A pump diaphragm is 1 mm of rubber on its fuel side, moulded onto a layer that carries the tension. Design that layer. Datum: the casting's clamping face, on the pull rod's axis; Z up, away from the fuel.

- Middle: clamped between plates 53 mm (above) and 42 mm across, on a 3.7 mm rod tail. The upper plate's underside is at Z -2.6 at rest and rises 11 mm.
- Edge: clamped outside a rounded edge near 69 mm diameter.
- Beyond that, a rubber bead 1.6 mm wide and 81.2 mm across stands up to Z 2.0 in a groove, whose inner wall is 74.8 mm across. The layer must not pull out of it.
- Fuel pressure from below: up to 52 kPa.
- Slack beyond what the travel needs costs delivery.
- Up to 3,000 strokes a minute, petrol, -40 to 120 °C.
- 30,000 a year.

Between the plate's rim at 53 mm and the clamp at 69 mm is a gap of 8 mm. A slack loop across it has a radius of about 4 mm, so the tension is 0.052 MPa × 4 mm = 0.2 N/mm. Near the top of the travel the loop is drawn almost flat, so I allow for ten times that radius: 0.052 MPa × 40 mm = 2 N/mm. Thin cloth carries that and bends easily, so I take nylon cloth, 0.25 mm thick.

Flat cloth can't follow 11 mm of travel, and stretching it would tire it. So it is preformed with a loop whose crest lies near 63 mm diameter, with slack for the travel and no more.

At 78.5 mm diameter the edge turns up by 2.15 mm and lines the inner side of the bead. The bead's rubber lies outside this edge and can't hook it, so the bond and the clamp hold the cloth. Should the clamp slip, cloth and bead move in together by 1.6 mm at most, until the bead jams on the groove's inner wall. That needs the bond, since the limp edge alone would slide round the wall's corner. From 69 to 78.5 mm diameter the bond is 4.75 mm wide, so 2 N/mm shears it with 2 / 4.75 = 0.4 MPa. Nitrile cured onto primed nylon bears that, so I order the cloth primed. A 3.8 mm hole takes the rod's tail.

It is formed over a heated pad, trimmed and punched, and then laid in the rubber mould.

The model, in CadQuery:

```python
"""Diaphragm ply."""

from math import copysign, cos, tan
import cadquery as cq

GROOVE_R = 40.8
GROOVE_DEPTH = 1.5
COAT = 1
PLY = 0.25
STACK_Z = -2.6
TAIL_HOLE = 3.8
EDGE_R, EDGE_Z, EDGE_W, EDGE_TOP = GROOVE_R - 0.2, 0.1 - COAT - PLY, 1.6, GROOVE_DEPTH + 0.5  # a bead round the edge, squeezed by a fifth
DIAPHRAGM = [(0, STACK_Z + EDGE_Z), (19.2, STACK_Z + EDGE_Z, 2.7), (25.6, STACK_Z - 3.4, 4), (30.2, 0.3, 3.5), (34, EDGE_Z, 4),
             (EDGE_R, EDGE_Z)]  # its loop has slack for the whole travel and no more, since slack costs delivery


def profile(outline, plane="XZ"):
    """A closed outline of (x, y) or (x, y, corner radius) points; the first and last corners are sharp."""
    sketch = cq.Workplane(plane).moveTo(*outline[0][:2])
    for before, point, after in zip(outline, outline[1:], outline[2:]):
        corner, r = cq.Vector(point[:2]), sum(point[2:])
        if not r:
            sketch = sketch.lineTo(corner.x, corner.y)
            continue
        a = (corner - cq.Vector(before[:2])).normalized()
        b = (cq.Vector(after[:2]) - corner).normalized()
        half = a.getAngle(b) / 2
        start = corner - a * (r * tan(half))
        middle = corner + (b - a).normalized() * (r / cos(half) - r)
        end = corner + b * (r * tan(half))
        sketch = sketch.lineTo(start.x, start.y).threePointArc((middle.x, middle.y), (end.x, end.y))
    return sketch.lineTo(*outline[-1][:2]).close()


def beside(line, gap):
    """The same rounded line, gap to its left."""
    ways = [(cq.Vector(b[:2]) - cq.Vector(a[:2])).normalized() for a, b in zip(line, line[1:])]
    moved = []
    for point, a, b in zip(line, ways[:1] + ways, ways + ways[-1:]):
        way = a + b
        spot = cq.Vector(point[:2]) + cq.Vector(-way.y, way.x) * (gap / (1 + a.dot(b)))
        moved.append((spot.x, spot.y, *(r - gap * copysign(1, a.cross(b).z) for r in point[2:])))
    return moved


def sheet(line, thickness):
    """The section of a sheet that lies to the left of the line."""
    return profile(line + beside(line, thickness)[::-1])


def ply_line():
    """Where the nitrile, which faces the fuel, meets the nylon cloth on its back; the cloth turns up into the bead."""
    *loop, (_, z) = beside(DIAPHRAGM, COAT)
    r = EDGE_R - EDGE_W + PLY
    return [*loop, (r, z, 0.6), (r, EDGE_TOP)]


line = ply_line()
thickness = PLY
hole = TAIL_HOLE

result = (
    sheet(line, thickness)
    .revolve(360, (0, 0, 0), (0, 1, 0))
    .cut(cq.Workplane("XY").circle(hole / 2).extrude(2 * STACK_Z))
)
```
